A robot's tool-twist drive passes down the middle of its forearm, inside a hollow shaft with a 16 mm bore. This part carries it. Measure along the axis from the wrist's centre; the elbow lies at negative values.

Rear end
- Gear wheel, bore 12, from -902 to -889, key 4 mm wide.
- Ball bearing, bore 12, from -889 to -884.

Middle
- Needle bearing without an inner ring, sealed at both ends, for a 14 mm shaft, from -464.5 to -448.5. The shaft is pushed through it from the front.

Front end
- Bevel gear, bore 12, from 15 to 27, key 4 mm wide; then a 1 mm shim.
- Ball bearing, bore 12, from 28 to 36.

It turns at up to 3,420 rpm and carries 10.7 N m at peak. Quantity: 800 a year.

The needles run directly on the shaft, so its surface must be hard and ground. Bought hardened 14 mm shafting has that skin already, and only the ends need turning.

Both ends are 12 mm journals, with shoulders at -884 and 15 that locate the bearing and the bevel gear. Each has a keyway 2.5 mm deep for a key 10 mm long. At peak torque the plain 12 mm section sees 10,700 / 339 = 32 MPa of shear.

Speed is the harder test. The longer free span, from the needles to the front bearing, is 0.49 m. There a 14 mm steel bar whirls at about 7,100 rpm, twice the running speed.

The rear shoulder has a 2 mm taper, because that end goes through the needle bearing first and a square edge could damage the needles and seals. In the 16 mm bore the shaft has 1 mm of air all round.

CAD program (FreeCAD, mm):

```python
"""Inner shaft."""

import FreeCAD as App
import Part
from FreeCAD import Vector

FOREARM = 1025
PRESS = 0.01
LEAD_IN = 0.5
KEY_DEPTH = 2.5  # DIN 6885: in the shaft
KEY_LONG = 10
MITRE_BORE = 12
MITRE_KEY = 4
WHEEL_AT = {"J6": 123 - FOREARM}
INNER_SHAFT = (123 - FOREARM, 141 - FOREARM, 15, 36)
INNER_SHAFT_D = 14
INNER_KEYS = (WHEEL_AT["J6"] + 6.5, 21.5)


def cylinder(radius, start, end):
    return Part.makeCylinder(radius, end - start, Vector(0, 0, start))


def cone(start_radius, end_radius, start, end):
    return Part.makeCone(start_radius, end_radius, end - start, Vector(0, 0, start))


def key_seat(key, seat_d, level):
    """The cutter for a round-ended key seat on the +x side."""
    x, r = seat_d / 2 - KEY_DEPTH, key / 2
    low, high = level - KEY_LONG / 2 + r, level + KEY_LONG / 2 - r
    edges = [
        Part.LineSegment(Vector(x, r, low), Vector(x, r, high)).toShape(),
        Part.Arc(Vector(x, r, high), Vector(x, 0, high + r), Vector(x, -r, high)).toShape(),
        Part.LineSegment(Vector(x, -r, high), Vector(x, -r, low)).toShape(),
        Part.Arc(Vector(x, -r, low), Vector(x, 0, low - r), Vector(x, r, low)).toShape(),
    ]
    return Part.Face(Part.Wire(edges)).extrude(Vector(seat_d - x, 0, 0))


def twist_shaft(levels, body_d, keys, taper):
    bottom, low_shoulder, high_shoulder, top = levels
    radius, body_r = (MITRE_BORE + PRESS) / 2, body_d / 2
    rod = cone(radius - LEAD_IN, radius, bottom, bottom + LEAD_IN).multiFuse([
        cylinder(radius, bottom + LEAD_IN, low_shoulder),
        cone(body_r - taper / 5, body_r, low_shoulder, low_shoulder + taper),
        cylinder(body_r, low_shoulder + taper, high_shoulder),
        cylinder(radius, high_shoulder, top - LEAD_IN),
        cone(radius, radius - LEAD_IN, top - LEAD_IN, top),
    ]).removeSplitter()
    # Turn the seam of the round faces away from the key seats
    rod.rotate(Vector(0, 0, 0), Vector(0, 0, 1), 180)
    for level in keys:
        rod = rod.cut(key_seat(MITRE_KEY, MITRE_BORE, level))
    return rod.removeSplitter()


# The needles run on the bar's hard, ground skin; a taper leads it into them
result = twist_shaft(INNER_SHAFT, INNER_SHAFT_D, INNER_KEYS, 2)
Part.show(result)
```
